This is the catching chamber of a turning splash trap for evaporators. Heights are from the chamber's centre, on the axis.

- Hold at least 100 mL round a domed tube, 22 mm outside, which enters from below and ends at +11.5.
- Meet that tube's collar: 28 mm across, from −29.9 to −27.2.
- Meet the foot of a socket at +28.5: 36.4 mm outside, 30.1 mm inside.
- Lead liquid to holes in the tube, whose sills lie at −27.35, when upright.
- Both neighbours are borosilicate glass 3.3. Both connections stay vacuum-tight in acetone and dichloromethane.
- Full vacuum inside; bending of 1.2 N m at the floor and 1.7 N m at the top, reversing each turn.
- Contents visible; 75 mm across at most.
- 3,000 a year, with no dedicated moulds.

Both neighbours are borosilicate 3.3, so I use the same glass and fuse the connections; nothing else then meets the solvent. A sphere gives the most room for its width and takes vacuum as even compression. At 66 mm outside with a 2 mm wall, the stress is 0.1 × 32/(2 × 2) = 0.8 MPa. The inside holds 123 mL, or about 110 mL with the tube in place.

Without a mould, I gather 32 mm tube and blow it on the glass lathe. Gathering first matters, because the glass thins as its diameter doubles. Both ends are then opened and the piece is annealed. Fusing it to its neighbours stresses the glass afresh, so the whole trap is annealed again after the second seal, before any vacuum.

The floor opening is 28 mm, to suit the collar. Inside, the floor curves with a 3 mm radius until it lies level at that edge, so liquid runs inward to the sills. At the top, a 12 mm blend starts the flare into the socket, so the bending meets no sharp corner.

The model, in FreeCAD:

```python
"""Bulb."""

import math

import FreeCAD as App
import Part
from FreeCAD import Vector

WALL = 2
TUBE_D = 22
SEAL_BLEND = 6  # outside, into the stem
FLOOR_BLEND = 3  # inside, into the tube
RIDGE_D = TUBE_D + 2 * FLOOR_BLEND  # the seam runs in the floor's lowest ring
BULB_D = 66
BULB_R = BULB_D / 2
SEAM_Z = 28.5  # the seal to the socket's shank
SHANK_D = 32.5
SHANK_WALL = 3
SHANK_BLEND = 12  # into the bulb


def above(r, reach):
    """The point at radius r that lies at a distance reach above the bulb's centre."""
    return Vector(r, 0, math.sqrt(reach**2 - r**2))


def below(r, reach):
    """The point at radius r that lies at a distance reach below the bulb's centre."""
    return Vector(r, 0, -math.sqrt(reach**2 - r**2))


def at_seam(centre, blend):
    """The point where a shank's blend meets the seam."""
    return Vector(centre.x - math.sqrt(blend**2 - (centre.z - SEAM_Z) ** 2), 0, SEAM_Z)


def arc(centre, start, end):
    """The shorter arc about a centre."""
    radius = (start - centre).Length
    towards = (start + end) * 0.5 - centre
    middle = centre + towards * (radius / towards.Length)
    return Part.Arc(start, middle, end).toShape()


ball_centre = Vector(0, 0, 0)
ridge_r = RIDGE_D / 2

# The fused ball, blended into the stem below and the shank above
seal_centre = below(TUBE_D / 2 + SEAL_BLEND, BULB_R + SEAL_BLEND)
shank_centre = above(SHANK_D / 2 + SHANK_BLEND, BULB_R + SHANK_BLEND)
outside = [
    Vector(ridge_r, 0, seal_centre.z + math.sqrt(SEAL_BLEND**2 - (seal_centre.x - ridge_r) ** 2)),
    seal_centre * (BULB_R / (BULB_R + SEAL_BLEND)),
    shank_centre * (BULB_R / (BULB_R + SHANK_BLEND)),
    at_seam(shank_centre, SHANK_BLEND),
]

# The room in that ball, open at the top for the socket's shank,
# and in the floor for the tube's ridge
room_r, bore_d = BULB_R - WALL, SHANK_D - 2 * SHANK_WALL
floor_centre = below(TUBE_D / 2 + FLOOR_BLEND, room_r - FLOOR_BLEND)
bore_centre = above(bore_d / 2 + SHANK_BLEND, room_r + SHANK_BLEND)
room = [
    Vector(ridge_r, 0, floor_centre.z - FLOOR_BLEND),
    floor_centre * (room_r / (room_r - FLOOR_BLEND)),
    bore_centre * (room_r / (room_r + SHANK_BLEND)),
    at_seam(bore_centre, SHANK_BLEND),
]

section = Part.Wire([
    arc(seal_centre, outside[0], outside[1]),
    arc(ball_centre, outside[1], outside[2]),
    arc(shank_centre, outside[2], outside[3]),
    Part.LineSegment(outside[3], room[3]).toShape(),
    arc(bore_centre, room[3], room[2]),
    arc(ball_centre, room[2], room[1]),
    arc(floor_centre, room[1], room[0]),
    Part.LineSegment(room[0], outside[0]).toShape(),
])
glass = Part.Face(section).revolve(Vector(0, 0, 0), Vector(0, 0, 1), 360)

result = glass
Part.show(result)
```
